- Guides the rollers of a curved sliding door that turns 85 degrees about a robot's axis. One lies above the bin, one upside down below it: 6,000 a year.
- Datum: the axis, and the face of the aluminium plate it is fixed to.
- Rollers: two, 17 mm in diameter next to the flange and tapering to 16.8 at the tip, at radius 163 and 68 degrees apart. In the upper track their flanges hang the 12 N door from a rim 11.5 mm above the plate, on the outer side.
- Sideways, one roller may press with 30 N.
- The door must neither rattle nor bind between a cold store room and a warm kitchen, or in damp air.
- The plate takes M3 screws.

Fit over years matters more than strength here. Nylon would swell in damp air; PBT with 30% glass hardly does, and it grows with heat much as the aluminium plate does. So the channel can be 17.2 mm wide for a 17 mm roller. It has that width at the top of the rims, and their lean narrows it to 16.9 mm at the floor. The roller tapers too and ends well above the floor, so it has about 0.2 mm of play all along its height. With 17.2 mm at the floor instead, the lean would open the channel to 17.5 mm at the top, and the door could rattle in about 0.5 mm of play.

The rollers sweep 68 + 85 = 153 degrees, and each needs 3 degrees more at its end for its own radius. The track spans 162.

Both rims are about 2.5 mm thick and rise from a 2.5 mm base. The outer one stands 11.5 mm high to carry the flanges; the inner one is 0.5 mm lower, so nothing rubs there. With 30 N at its top, 9 mm up, a 20 mm length of rim sees about 13 MPa. The feet of the rims are rounded 1.25 mm.

Six holes for M3 screws lie on a flange inside the inner rim, out of the rollers' way. The rims lean slightly for the mould.

The model, in OpenSCAD:

```openscad
// Door track.

$fn = 96;

eps = 0.01;

function polar(r, angle) = [r * cos(angle), r * sin(angle)];

CLEAR_3 = 3.4;  // ISO 273 clearance hole for M3
TRACK_R = 163;
TRACK_H = 11.5;
TRACK_HALF = 81;
TRACK_EAR_R = 147.5;
ROLLER_D = 17;
TRACK_SCREWS = [for (a = [-76, -44, -14, 14, 44, 76]) polar(TRACK_EAR_R, a)];

t = 2.5;
lean = 0.15;
// The rims' faces at the floor; their lean opens the channel to 0.2 over the roller at the top
inner = TRACK_R - ROLLER_D / 2 - 0.1 + lean;
outer = TRACK_R + ROLLER_D / 2 + 0.1 - lean;
section = [
    [TRACK_EAR_R - 5, 0],
    [outer + t + lean, 0],
    [outer + t, TRACK_H],
    [outer + lean, TRACK_H],
    [outer, t],
    [inner, t],
    [inner - lean, TRACK_H - 0.5],
    [inner - t, TRACK_H - 0.5],
    [inner - t - lean, t],
    [TRACK_EAR_R - 5 + lean, t]
];

// A profile of (r, z) turned about z.
module turned(start = 0, sweep = 360) {
    rotate([0, 0, start])
        rotate_extrude(angle = sweep, $fn = 360)
            children();
}

// Upright holes through points (x, y).
module holes(points, d, z0, z1) {
    for (p = points)
        translate([p[0], p[1], z0])
            cylinder(d = d, h = z1 - z0);
}

// The section with fillets at the rims' feet.
module track_profile() {
    offset(r = -t / 2, $fn = 48)
        offset(delta = t / 2)
            polygon(section);
}

// The rollers' flanges ride on the taller, outer rim.
module track() {
    difference() {
        turned(-TRACK_HALF, 2 * TRACK_HALF)
            track_profile();
        holes(TRACK_SCREWS, CLEAR_3, -eps, t + eps);
    }
}

track();
```
